This length of a drone's left wing slides onto a tube and carries the wing tip. Datum: the seam with the inboard wing, on the tube's axis; mm outboard.

- The inboard wing has a 220 chord, 20 % thick, with the leading edge 123 ahead and 3 above, and the nose 3 degrees up. Its section and the tip's are four-digit NACA, cambered 4 % at 40 % of the chord, with a trailing edge 1.2 thick.
- The tip section starts at 276, tilted up 7.8 degrees: chord 198, 16 % thick, leading edge 117 ahead and 2.5 above, nose 2.5 degrees up. Its end rib has holes of 19 and 24 for pegs, at 12 and 39 % of the chord.
- The 22 mm tube reaches 71 in. At 51, two screw heads, 7 across, stand 2.6 out of its top and bottom; they hold the panel endways and must not clamp it.
- A 12 mm spar tube runs the whole length, 69 ahead of the tube and 4.5 above it. It enters the inboard wing by 11 and the tip beyond 276, where it bends up with the tip, and is fitted blind from that end.
- A servo lead with a 2.6 x 7.8 plug passes to the tip.
- Bending at the seam: 10 N m, 2.5 times level flight.
- It comes off for transport. Outdoors; 12 a year.

Bending arrives in the spar and has to reach the tube. Two 1.4 mm ribs do this, one at the seam and one near the tube's end, 66 mm apart. At 10 N m each takes 150 N, or 9 MPa where the spar bears on it. Their lightening holes lie elsewhere, so both ribs are solid between spar and tube.

The panel is one PA12 print, with a 0.8 mm skin lofted between the two sections and a web at mid chord. Ribs, sockets and collars come with it.

The tube's bore is 22.2 mm, a sliding fit. Holes of 7.8 mm pass the screw heads, which hold the panel as pins. The spar's holes are 12.3 mm, and collars with funnels on the ribs catch the spar where nobody can see it.

At the outer end, two hollow pegs locate the tip section. The seam face stands on a narrow rim, so the panel butts there and leaves an even 1.5 mm groove.

CAD program (CadQuery, mm):

```python
"""Left inner wing panel.

x runs outboard from the aircraft's middle, so the seam lies at x = 589; y runs aft and z up from the tube's axis, about which the wing tilts.
The channel is the inboard wing, the cross tube is the 22 mm tube, and the panel with the aileron is the tip section.
"""

import math
import cadquery as cq


class Foil:
    """A four-digit NACA section, placed about the tilt axis."""

    def __init__(self, chord, thickness, lead_y, lead_z, incidence):
        self.chord = chord
        self.thickness = thickness
        self.lead_y = lead_y
        self.lead_z = lead_z
        self.incidence = incidence


class Surface:
    """The wing: its sections, hollow and cross tube."""

    def __init__(self, foil, panel, hollow, windows, seam_x, tube_d, tube_end):
        self.foil = foil
        self.panel = panel
        self.hollow = hollow  # from, to, in shares of the chord
        self.windows = windows  # lightening holes of the ribs, in shares of the chord
        self.seam_x = seam_x
        self.tube_d = tube_d
        self.tube_end = tube_end


CAMBER, CAMBER_AT, TRAILING_EDGE = 0.04, 0.4, 1.2
WING = Surface(
    foil=Foil(220, 0.2, -123, 3, 3), panel=Foil(198, 0.16, -117, 2.5, 2.5),
    hollow=(0.004, 0.985), windows=(0.12, 0.39, 0.74),
    seam_x=589, tube_d=22, tube_end=660)
SEAM_GAP = 1.5
SEAM_RIM = 1.5
SKIN, NOSE_WALL, RIB, END_RIB, BOND_GAP = 0.8, 1.1, 0.8, 1.4, 0.15
SLIP_GAP, LEAD_IN, FUNNEL, FUNNEL_L = 0.1, 0.5, 1.5, 3  # a funnel catches what is threaded blind
PEG_L, PEG_PLAY, WINDOW_RIM, MID_WINDOW = 6, (0.3, 0.6, 1), 3.5, 0.57
KINK_X = 865
DIHEDRAL = 7.8
INNER_RIB_X = 760
WEB_AT = (0.479, 0.481)
SPAR_D = 12
SPAR_Y = -69
SPAR_Z = 4.5
PANEL_SCREW_X = 640
PANEL_HOLE = 7.8
PANEL_BOSS = (11, -14)
EDGE_BREAK = 0.3


def cos(angle):
    return math.cos(math.radians(angle))


def tan(angle):
    return math.tan(math.radians(angle))


def along_x(x):
    """A place on the x axis, not turned."""
    return cq.Location((x, 0, 0))


def outward(x, y=0, z=0):
    """A place whose z axis points along +x, with its y axis up."""
    return cq.Location(cq.Plane((x, y, z), (0, 1, 0), (1, 0, 0)))


def inward(x, y=0, z=0):
    """A place whose z axis points along -x, with its y axis up."""
    return cq.Location(cq.Plane((x, y, z), (0, -1, 0), (-1, 0, 0)))


def curve(points):
    return cq.Edge.makeSpline(points, parameters=list(range(len(points))), scale=False)


def foil_point(foil, share, side, wall=0):
    """A point of the upper (side 1) or lower (-1) surface or of the mean line (0), or wall inside it."""
    half = 5 * foil.thickness * foil.chord * (0.2969 * share**0.5 - 0.126 * share - 0.3516 * share**2 + 0.2843 * share**3 - 0.1036 * share**4) + share * TRAILING_EDGE / 2
    camber = CAMBER * foil.chord * (1 - ((share - CAMBER_AT) / (CAMBER_AT if share < CAMBER_AT else 1 - CAMBER_AT)) ** 2)
    point = cq.Vector(0, foil.lead_y + share * foil.chord, foil.lead_z + camber + side * half - share * foil.chord * tan(foil.incidence))
    if not wall:
        return point
    along = (foil_point(foil, share + 0.0001, side) - point).normalized()
    return point + cq.Vector(0, along.z, -along.y) * (side * wall)


def foil_depth(foil, share):
    return foil_point(foil, share, 1).z - foil_point(foil, share, -1).z


def foil_wire(foil):
    points = [foil_point(foil, (k / 14) ** 2, math.copysign(1, k)) for k in range(-14, 15)]
    return cq.Wire.assembleEdges([curve(points), cq.Edge.makeLine(points[-1], points[0])])


def cell_wire(foil, start, end, wall=SKIN):
    """The hollow of a section between two shares of its chord, less half a web at each end; one that begins in the first hundredth has a round nose."""
    in_nose = start < 0.01
    start, end = math.sqrt(start + SKIN / 2 / foil.chord), math.sqrt(end - SKIN / 2 / foil.chord)
    upper, lower = ([foil_point(foil, (start + (end - start) * k / 12) ** 2, side, wall) for k in range(13)] for side in (1, -1))
    if in_nose:
        front = cq.Edge.makeThreePointArc(lower[0], foil_point(foil, NOSE_WALL / foil.chord, 0), upper[0])
    else:
        front = cq.Edge.makeLine(lower[0], upper[0])
    return cq.Wire.assembleEdges([curve(upper), cq.Edge.makeLine(upper[-1], lower[-1]), curve(lower[::-1]), front])


def loft(first, second):
    return cq.Workplane(obj=cq.Solid.makeLoft([first, second]))


def blend(first, second, share):
    return Foil(
        first.chord + (second.chord - first.chord) * share,
        first.thickness + (second.thickness - first.thickness) * share,
        first.lead_y + (second.lead_y - first.lead_y) * share,
        first.lead_z + (second.lead_z - first.lead_z) * share,
        first.incidence + (second.incidence - first.incidence) * share,
    )


def rib(place, thickness):
    """The room of a rib, about that place's y-z plane."""
    return cq.Workplane(cq.Plane(place)).box(thickness, 400, 130)


def socket(surface, start, end):
    """The cross tube's socket, on a keel."""
    return (
        cq.Workplane(cq.Plane(outward(start)))
        .circle(surface.tube_d / 2 + BOND_GAP + 1)
        .extrude(end - start)
        .moveTo(0, -surface.tube_d / 2)
        .rect(surface.tube_d * 0.6, surface.tube_d * 0.5)
        .extrude(end - start)
    )


def bore(place, point, diameter, start, end):
    """A round hole or boss along that place's x axis."""
    return cq.Workplane(cq.Plane(place * outward(start, point.y, point.z))).circle(diameter / 2).extrude(end - start)


def lead_in(place, point, diameter, x, way, size=LEAD_IN):
    """Chamfers the mouth, at x, of a bore that runs on toward +x (way 1) or -x."""
    cone = cq.Solid.makeCone(diameter / 2 + size + 0.2, diameter / 2 - 0.2, size + 0.4)
    return cq.Workplane(obj=cone.moved(place * (outward if way > 0 else inward)(x - way * 0.2, point.y, point.z)))


def collar(point, diameter, start, end):
    """A collar standing on a rib, wide enough for a funnel."""
    return bore(cq.Location(), point, diameter + 2 * (FUNNEL + SKIN), start, end)


def window_d(foil, share):
    return round(foil_depth(foil, share) - 2 * WINDOW_RIM)


def cut_windows(part, place, foil, shares, start, end):
    for share in shares:
        part = part.cut(bore(place, foil_point(foil, share, 0), window_d(foil, share), start, end))
    return part


def add_pegs(part, place, foil, shares):
    """Hollow pegs that enter the next piece's windows; the first one locates it."""
    for share, play in zip(shares, PEG_PLAY):
        point, diameter = foil_point(foil, share, 0), window_d(foil, share) - play
        peg = bore(place, point, diameter, -RIB / 2, PEG_L).faces(">X").chamfer(EDGE_BREAK)
        part = part.union(peg).cut(bore(place, point, diameter - 2 * 1.1, -3 - EDGE_BREAK, PEG_L + 3))
    return part


def add_seam_boss(part, surface, place, spar):
    """A panel butts on this rim, which leaves a groove at the seam, and on a collar round each of the two sockets."""
    rim_place = place * along_x(0.5)
    outer = cell_wire(surface.foil, 0.03, 0.84, SEAM_RIM).moved(rim_place)
    inner = cell_wire(surface.foil, 0.045, 0.825, 2 * SEAM_RIM).moved(rim_place)
    rim = cq.Solid.extrudeLinear(outer, [inner], cq.Vector(-SEAM_GAP - 0.5, 0, 0))
    part = part.union(cq.Workplane(obj=rim))
    for point, diameter in ((cq.Vector(0, 0, 0), surface.tube_d), (spar, SPAR_D)):
        part = part.union(bore(place, point, diameter + 2 * SEAM_RIM, -SEAM_GAP, 0.5))
    return part


def make_left_inner_wing_panel():
    """The spar brings the outer wing's bending to the two ribs at the cross tube, which are solid between spar and tube."""
    root_x, tube_rib_x = WING.seam_x + SEAM_GAP, WING.tube_end - 3
    spar, spar_hole = cq.Vector(0, SPAR_Y, SPAR_Z * cos(DIHEDRAL)), SPAR_D + 2 * BOND_GAP
    middle, tube = cq.Location(), cq.Vector(0, 0, 0)
    root = along_x(root_x)
    kink = cq.Location((KINK_X, 0, 0), (0, 1, 0), -DIHEDRAL)

    front, rear = (
        loft(cell_wire(WING.foil, *cell).moved(root), cell_wire(WING.panel, *cell).moved(kink))
        for cell in ((WING.hollow[0], WEB_AT[0]), (WEB_AT[1], WING.hollow[1]))
    )
    hollow = (
        front.union(rear)
        .cut(rib(root, 2 * END_RIB))
        .cut(rib(along_x(tube_rib_x), END_RIB))
        .cut(rib(along_x(INNER_RIB_X), RIB))
        .cut(rib(kink, 2 * RIB))
        .cut(socket(WING, WING.seam_x, WING.tube_end + 1))
        .cut(cq.Workplane(origin=(PANEL_SCREW_X, 0, 0)).circle(PANEL_BOSS[0] / 2).extrude(1.5 * WING.tube_d, both=True))
    )
    for x in (root_x, tube_rib_x, INNER_RIB_X):
        hollow = hollow.cut(collar(spar, spar_hole, x - 0.3, x + FUNNEL_L))
    hollow = hollow.cut(collar(spar, spar_hole, KINK_X - 2 * FUNNEL_L, KINK_X + 2))

    part = loft(foil_wire(WING.foil).moved(root), foil_wire(WING.panel).moved(kink)).cut(hollow)
    part = add_seam_boss(part, WING, root, spar)

    screw = cq.Workplane(origin=(PANEL_SCREW_X, 0, PANEL_BOSS[1]))
    part = (
        part.union(screw.circle(PANEL_BOSS[0] / 2).extrude(2))
        .cut(screw.circle(PANEL_HOLE / 2).extrude(2 * WING.tube_d))
        .cut(bore(middle, tube, WING.tube_d + 2 * SLIP_GAP, 0, WING.tube_end + 2))
        .cut(lead_in(middle, tube, WING.tube_d + 2 * SLIP_GAP, WING.seam_x, 1))
    )

    part = cut_windows(part, root, WING.foil, WING.windows[::2], -2, END_RIB + 0.5)
    for x, windows in ((tube_rib_x, WING.windows[::2]), (INNER_RIB_X, (*WING.windows, MID_WINDOW))):
        foil = blend(WING.foil, WING.panel, (x - root_x) / (KINK_X - root_x))
        part = cut_windows(part, along_x(x), foil, windows, -2, 2)
    part = add_pegs(part, kink, WING.panel, WING.windows[:2])
    part = cut_windows(part, kink, WING.panel, (MID_WINDOW, WING.windows[2]), -2, 2)

    part = part.cut(bore(middle, spar, spar_hole, 0, KINK_X + 2))  # the spar is bonded at the two open ends, and bears in the ribs between
    for x in (root_x, tube_rib_x, INNER_RIB_X):
        part = part.cut(lead_in(middle, spar, spar_hole, x + FUNNEL_L, -1, FUNNEL))
    return part.cut(lead_in(kink, cq.Vector(0, SPAR_Y, SPAR_Z), spar_hole + 0.2, 0, -1))


result = make_left_inner_wing_panel()
```
